Sizes run along the tilt axis from the outer face of the side plate.

- The part holds the bush in which a positioner's tilting head swings, one on each side of the frame.
- Side plate: 5 mm steel with a 60.2 mm opening. It may be drilled round the opening.
- On the right side only, an iron bracket lies behind the plate. Its 60 mm bore is free for 8 mm and must be centred on the bush. The bracket is 20 mm thick there, and may be drilled round the bore too.
- Bush: bronze, 46.06 mm outside for a press fit, 24 mm long. Its 54 mm flange bears against the part 9 mm inward.
- A retaining disc of 80 mm turns with the head, 15.2 mm outward.
- Free room outside the plate: 110 mm diameter.
- Load: up to 5 kN radial, slow swings of 90°. The bush needs oil from outside.
- 600 a year.

A 5 mm plate alone would bear the 40 mm journal with 5,000 / (5 × 40) = 25 MPa. This housing carries a bush that is 27 mm long with its flange, and brings that down to about 5 MPa.

It is a ring turned from C45. A flange of 98 × 15 mm lies on the plate and ends 0.2 mm short of the turning disc. A 9 mm spigot passes through the plate and backs the bush's flange. At 59.95 mm, the spigot fits the bracket's 60 mm bore closely and the plate's opening loosely, so on the right the bracket does the centring.

Four M6 threads on an 84 mm circle take screws from inside. They are blind, so the face toward the disc stays smooth. A 5 mm hole through the flange's rim leads oil to the bush. The bore is chamfered 1 mm at the spigot end, where the bush is pressed in.

CAD program (CadQuery, mm):

```python
"""Pivot housing."""

import cadquery as cq

PITCH = {3: 0.5, 4: 0.7, 5: 0.8, 6: 1, 8: 1.25, 10: 1.5, 12: 1.75}
RUN_PLAY = 0.05
PIVOT_D, PIVOT_T = 98, 15
PIVOT_SPIGOT_D, PIVOT_SPIGOT_L, PIVOT_PCD = 60, 9, 84
PIVOT_BUSH_D = 46
OIL_HOLE_D = 5
PIVOT_THREAD_L = 9


def core_d(d):
    return round(d - PITCH[d] + 0.01, 1)


def tap(spots, d, depth):
    """Blind threads, with the core hole three pitches deeper."""
    threads = spots.circle(d / 2).extrude(depth)
    cores = spots.circle(core_d(d) / 2).extrude(depth + 3 * PITCH[d])
    return threads.union(cores)


spigot = PIVOT_SPIGOT_D - RUN_PLAY
housing = (
    cq.Workplane("XY")
    .circle(PIVOT_D / 2)
    .extrude(PIVOT_T)
    .faces(">Z")
    .edges()
    .chamfer(1)
    .union(cq.Workplane("XY").circle(spigot / 2).extrude(-PIVOT_SPIGOT_L))
    .cut(
        cq.Workplane("XY", origin=(0, 0, -PIVOT_SPIGOT_L))
        .circle(PIVOT_BUSH_D / 2)
        .extrude(PIVOT_SPIGOT_L + PIVOT_T)
    )
    .faces("<Z")
    .edges()
    .chamfer(1)
)

thread_spots = cq.Workplane("XY").polarArray(PIVOT_PCD / 2, 45, 360, 4)
housing = housing.cut(tap(thread_spots, 6, PIVOT_THREAD_L))

oil_hole = (
    cq.Workplane("XZ", origin=(0, PIVOT_D / 2, PIVOT_T / 2))
    .circle(OIL_HOLE_D / 2)
    .extrude(PIVOT_D / 2)
)
housing = housing.cut(oil_hole)

result = housing
```
